A brass rod with four ribs slides 32.5 mm through the tip of an aluminium tube, and this greased bush keeps it from turning against up to 0.43 N m, in both directions. From the tip, the tube is 10 mm outside with a socket 8.2 mm wide and 5 mm deep, backed by a ledge with a 6.7 mm hole, and its wall may be pierced; the rod has a 4 mm core and ribs 1.2 mm thick, 6.3 mm across, and is pushed in from behind at assembly, when nobody can see whether the ribs line up. The rod's tip shouldn't rock by more than about 1° either way, and 5,000 are needed yearly.

Acetal slides well on brass, and moulding it straight into the tube saves a fit and a fixing. It flows into four cross holes in the wall, 1.8 mm wide and countersunk to 2.6 mm outside, so shrinkage pulls the lugs tight where it would loosen a plain plug. At 0.43 N m each lug takes about 26 N, 10 MPa in shear.

I don't trust a moulded passage after shrinkage, so it is broached to size once the plastic has settled, with 0.05 mm of play a side. At the ribs' tips that lets the rod rock by 0.9° either way.

The last millimetre at the back flares by 0.5 mm a side, round the core and along each rib. It catches ribs that arrive up to 10° out of line; from further out, a short turn by feel brings them in. That leaves about 4 mm of full flank, which the ribs press with about 9 MPa on average.

CAD program (OpenSCAD, mm):

```openscad
// Guide. Moulded into the nose's tip, where its four lugs fill the cross holes; its passage is broached to size once it has shrunk.

$fn = 96;
eps = 0.01;

RIB_SPAN = 6.3;
PLUNGER_CORE = 4;
PLUNGER_RIB = 1.2;
STOP_BORE = 6.7;
NOSE_D = 10;
GUIDE_D = 8.2;
LUG_HEAD_D = 2.6;
LUG_AT = 2.6;
LUG_D = 1.8;  // the lugs are countersunk, so the guide's shrinkage draws them tight
GUIDE_L = 5;
GUIDE_PLAY = 0.05;
FLARE = 0.5;  // the guide's back widens so much a side, and catches the ribs within 10 degrees
FLARE_L = 1;

module cross_section(play = 0) {
    intersection() {
        union() {
            square([2 * RIB_SPAN, PLUNGER_RIB + 2 * play], center = true);
            square([PLUNGER_RIB + 2 * play, 2 * RIB_SPAN], center = true);
        }
        circle(RIB_SPAN / 2 + play);
    }
    circle(PLUNGER_CORE / 2 + play);
}

LUG_ANGLES = [0:90:270];

module guide_lugs() {
    neck = (NOSE_D - LUG_HEAD_D + LUG_D) / 2;
    for (angle = LUG_ANGLES)
        translate([0, 0, -LUG_AT])
            rotate([0, 90, angle])
                rotate_extrude()
                    polygon([
                        [0, RIB_SPAN / 2],
                        [LUG_D / 2, RIB_SPAN / 2],
                        [LUG_D / 2, neck],
                        [LUG_HEAD_D / 2 + 1, NOSE_D / 2 + 1],
                        [0, NOSE_D / 2 + 1]
                    ]);
}

// A cone at the guide's back, its slope carried on by eps at both ends.
module funnel(back, front) {
    d = (back - front) * eps / FLARE_L;
    translate([0, 0, -GUIDE_L - eps])
        cylinder(h = FLARE_L + 2 * eps, r1 = back + d, r2 = front - d);
}

// The funnel at the guide's back, which leads in the plunger's core and each of its ribs.
module guide_mouth() {
    core = PLUNGER_CORE / 2 + GUIDE_PLAY;
    rib = PLUNGER_RIB / 2 + GUIDE_PLAY;
    span = RIB_SPAN / 2 + GUIDE_PLAY;
    d = FLARE * eps / FLARE_L;
    intersection() {
        for (angle = [0, 90])
            rotate([90, 0, angle])
                linear_extrude(2 * RIB_SPAN, center = true)
                    polygon([
                        [-rib - FLARE - d, -GUIDE_L - eps],
                        [rib + FLARE + d, -GUIDE_L - eps],
                        [rib - d, FLARE_L - GUIDE_L + eps],
                        [-rib + d, FLARE_L - GUIDE_L + eps]
                    ]);
        funnel(STOP_BORE / 2, span);
    }
    funnel(core + FLARE, core);
}

difference() {
    union() {
        intersection() {
            guide_lugs();
            translate([0, 0, -GUIDE_L]) cylinder(h = GUIDE_L, d = NOSE_D);
        }
        translate([0, 0, -GUIDE_L]) cylinder(h = GUIDE_L, d = GUIDE_D);
    }
    translate([0, 0, -GUIDE_L - eps])
        linear_extrude(GUIDE_L + 2 * eps)
            cross_section(GUIDE_PLAY);
    guide_mouth();
}
```
